- Pivot pin that holds two crossed plier levers together. One lever swings 45° on it; the other must carry it round without slip.
- Datum: pivot axis, with z = 0 where the levers touch.
- Swinging lever, z 0 to +6 mm: 7.05 mm bore; flat-bottomed seat 9.3 mm across and 1.5 mm deep in its outer face, with a 0.3 mm chamfer at the seat's foot.
- Fixed lever, z −6 to 0 mm: 7.00 mm bore, with a 90° countersink 9.3 mm across at its outer face.
- Both ends must finish flush at z = ±6 mm.
- Load: 5.5 kN across the pin at z = 0.
- No end play, and a steady drag of 80 to 150 N mm that can be set at assembly.
- Oiled joint, damp air, grit.
- 100,000 a year.

A pin that must be hard where it turns and soft where it is closed suits 23MnB4 wire, cold headed. The journal is induction hardened to 42 HRC past z = 0 and ground; the tail is left soft for spinning.

One plain 7.02 mm shank serves both bores: 0.02 mm tight in the fixed lever, 0.03 mm free in the swinging one. With no step at z = 0, the whole 38.7 mm² takes the shear, 5,500 / 38.7 = 142 MPa.

The head is flat, 9.2 mm across and 1.5 mm high, so it drops into its seat with 0.1 mm of play and ends flush. The 0.2 mm fillet beneath it clears the seat's chamfer. The tail is spun out to fill the countersink, a 90 degree cone 9.3 mm across. Spinning goes on until the head is snug, so the drag is set by feel of the joint and not by a stack of lengths.

The model, in FreeCAD:

```python
"""Rivet. As set: the tail fills the fixed lever's countersink, and draws the head snug on its seat and the lap faces together."""

import FreeCAD as App
import Part
from FreeCAD import Vector

THICK = 12
FACE = THICK / 2
RIVET_HEAD = 9.3
HEAD_HIGH = 1.5
HEAD_PLAY = 0.1
HEAD_FILLET = 0.2
SHANK = 7.02
tail = (RIVET_HEAD - SHANK) / 2

head, seat = (RIVET_HEAD - HEAD_PLAY) / 2, FACE - HEAD_HIGH

rivet = Part.makeCone(RIVET_HEAD / 2, SHANK / 2, tail, Vector(0, 0, -FACE))
rivet = rivet.fuse(Part.makeCylinder(SHANK / 2, seat + FACE - tail, Vector(0, 0, tail - FACE)))
rivet = rivet.fuse(Part.makeCylinder(head, HEAD_HIGH, Vector(0, 0, seat)))

neck = [
    e
    for e in rivet.Edges
    if isinstance(e.Curve, Part.Circle)
    and abs(e.Curve.Radius - SHANK / 2) < 1e-6
    and abs(e.Curve.Center.z - seat) < 1e-6
]
result = rivet.makeFillet(HEAD_FILLET, neck)
Part.show(result)
```
